Needed: an end-of-stroke buffer for an air cylinder's piston, 3,000 a year. Heights count from the floor of its seat.

- The seat is a round recess, 17.6 mm wide, with an undercut 18.3 mm wide and 0.8 mm high at the floor.
- Four holes, 2 mm wide and 1.5 mm deep, lie in the floor on a 7.6 mm radius, 90 degrees apart. Air enters through a 1.5 mm hole on a 7.3 mm radius, midway between two of them.
- A flat metal face 17 mm across arrives at a height of 3 mm. It may sink at most 1.35 mm further.
- A 10 mm rod passes through the middle.
- Each stop brings 0.15 J, with 314 N of air thrust and 93 N of weight still pushing.
- Air must reach the piston while it rests on the buffer.
- Greased, -20 to +80 °C. It must stay in place without glue.

The ring fills the seat: 16.6 mm outside, 10.6 mm inside and 3 mm high, with 0.5 mm a side for bulging. It is moulded in polyurethane of 98 Shore A, since pads, bead and pips then come in one shot.

Four ways 2.5 mm wide split the ring into pads with 98 mm² in all. A web 1.5 mm thick joins them at the inside and leaves the upper half of each way open for air.

With an estimated squeeze of 0.7 mm, the energy is 0.15 + 407 x 0.0007 = 0.43 J. If force rises evenly, its peak is about 1,250 N, or 13 MPa on the pads. That uses half the travel and needs a test.

An 18.2 mm bead snaps through the 17.6 mm mouth into the undercut. Four 1.8 mm pips, one under each pad, clock the ring. They are too thick for the 1.5 mm air hole, so an air way always lies over it.

CAD program (FreeCAD, mm):

```python
"""Bumper. Four pads of 98 Shore A on a thinner web, so that air passes while the piston lies on them."""

import FreeCAD as App
import Part
from FreeCAD import Vector

EDGE = 0.3  # chamfer of lead-ins
BUMPER_D, BUMPER_HOLE, BUMPER_T = 16.6, 10.6, 3
BEAD_D, BEAD_T = 18.2, 0.7  # snaps into the undercut
PIP_D, PIP_L, PIP_R = 1.8, 1.2, 7.6  # one under each pad, too thick for the riser: however the bumper seats, an air way lies over the riser
BUMPER_WAY_W, BUMPER_WEB_D, BUMPER_WEB_T = 2.5, 12.8, 1.5  # four air ways between the pads
PADS = 4

ORIGIN, UP = Vector(0, 0, 0), Vector(0, 0, 1)

bumper = Part.makeCylinder(BEAD_D / 2, BEAD_T)
bumper = bumper.makeChamfer(EDGE, [e for e in bumper.Edges if e.CenterOfMass.z < 0.01])
bumper = bumper.fuse(Part.makeCylinder(BUMPER_D / 2, BUMPER_T)).removeSplitter()
bumper = bumper.rotated(ORIGIN, UP, 180 / PADS)  # the seams lie in an air way

way = Part.makeBox(BUMPER_D / 2, BUMPER_WAY_W, BUMPER_T, Vector(BUMPER_D / 4, -BUMPER_WAY_W / 2, 0))
bumper = bumper.cut([way.rotated(ORIGIN, UP, (i + 0.5) * 360 / PADS) for i in range(PADS)])
bumper = bumper.fuse(Part.makeCylinder(BUMPER_WEB_D / 2, BUMPER_WEB_T)).removeSplitter()
bumper = bumper.cut(Part.makeCylinder(BUMPER_HOLE / 2, BUMPER_T))

pip = Part.makeCylinder(PIP_D / 2, PIP_L, Vector(PIP_R, 0, -PIP_L))
bumper = bumper.fuse([pip.rotated(ORIGIN, UP, i * 360 / PADS) for i in range(PADS)]).removeSplitter()
bumper = bumper.makeChamfer(EDGE, [e for e in bumper.Edges if e.CenterOfMass.z < -PIP_L + 0.01])

result = bumper
Part.show(result)
```
